A delivery robot's body stands on a horizontal deck above its bottom plate. Eight identical supports join the two and set their distance.

- Lower neighbour: steel plate, 4.76 mm thick, with a 6.6 mm hole on the support's axis.
- Upper neighbour: aluminium deck, 6.35 mm thick, with a 6.6 mm hole on the same axis, countersunk at 90 degrees to 13.44 mm from above.
- The facing surfaces are 132.65 mm apart.
- Load on one support: 400 N along its axis in either direction, and 50 N sideways at the top.
- For service the deck comes off with all that stands on it; only the underside of the steel plate can be reached then.
- Dry indoor use.
- 3,200 a year.

The two plates fix the length and the axis; thickness and ends are open. I use a plain round bar of 6061-T6, 15.875 mm in diameter and 132.65 mm long. Bright bar needs no turning on its outside, so the lathe only faces, chamfers and taps the ends.

Each end has an M6 thread 15 mm deep in a 19 mm hole. For service the lower screws come out from below, and the supports lift off with the deck. Both ends are alike, so the bar cannot be fitted the wrong way up.

The sideways load gives 50 N × 133 mm = 6.6 N m at the foot. Across the chamfered end, less the threaded hole, that is about 21 N/mm², which is low for this alloy. The 0.5 mm chamfers remove the burr, so the faces sit flat and the deck stays level.

CAD program (build123d, mm):

```python
"""Upright."""

from build123d import *

SKIRT_Z = 76
DECK_TOP = 215
DECK_T = 6.35
DECK_Z = DECK_TOP - DECK_T
UPRIGHT_D = 15.875
END_THREAD = 15
LOW = (Align.CENTER, Align.CENTER, Align.MIN)


def rounded(points):
    """A flat outline through (x, y) or (x, y, corner radius)."""
    face = Face(Wire.make_polygon([(p[0], p[1], 0) for p in points]))
    for p in points:
        if len(p) > 2 and p[2]:
            face = face.fillet_2d(p[2], [face.vertices().sort_by_distance((p[0], p[1], 0))[0]])
    return face if face.normal_at().Z > 0 else -face


def turned(points, axis=Axis.Z):
    """A ring or shaft through (radius, z) about z, or through (x, radius) about x."""
    return Solid.revolve((Plane.XZ if axis == Axis.Z else Plane.XY) * rounded(points), 360, axis)


UPRIGHT_L = DECK_Z - SKIRT_Z
LEAD_IN = 0.5


def tapped_ends(length):
    """M6 in both ends of a bar."""
    end = [(0, 0), (3, 0), (3, END_THREAD), (2.5, END_THREAD), (2.5, END_THREAD + 4), (0, END_THREAD + 4.9)]
    return [turned(end), turned([(r, length - z) for r, z in end])]


d = UPRIGHT_D
length = UPRIGHT_L

with BuildPart() as bar:
    Cylinder(d / 2, length, align=LOW)
    chamfer(bar.edges().filter_by(GeomType.CIRCLE), LEAD_IN)
    add(tapped_ends(length), mode=Mode.SUBTRACT)

result = bar.part
```
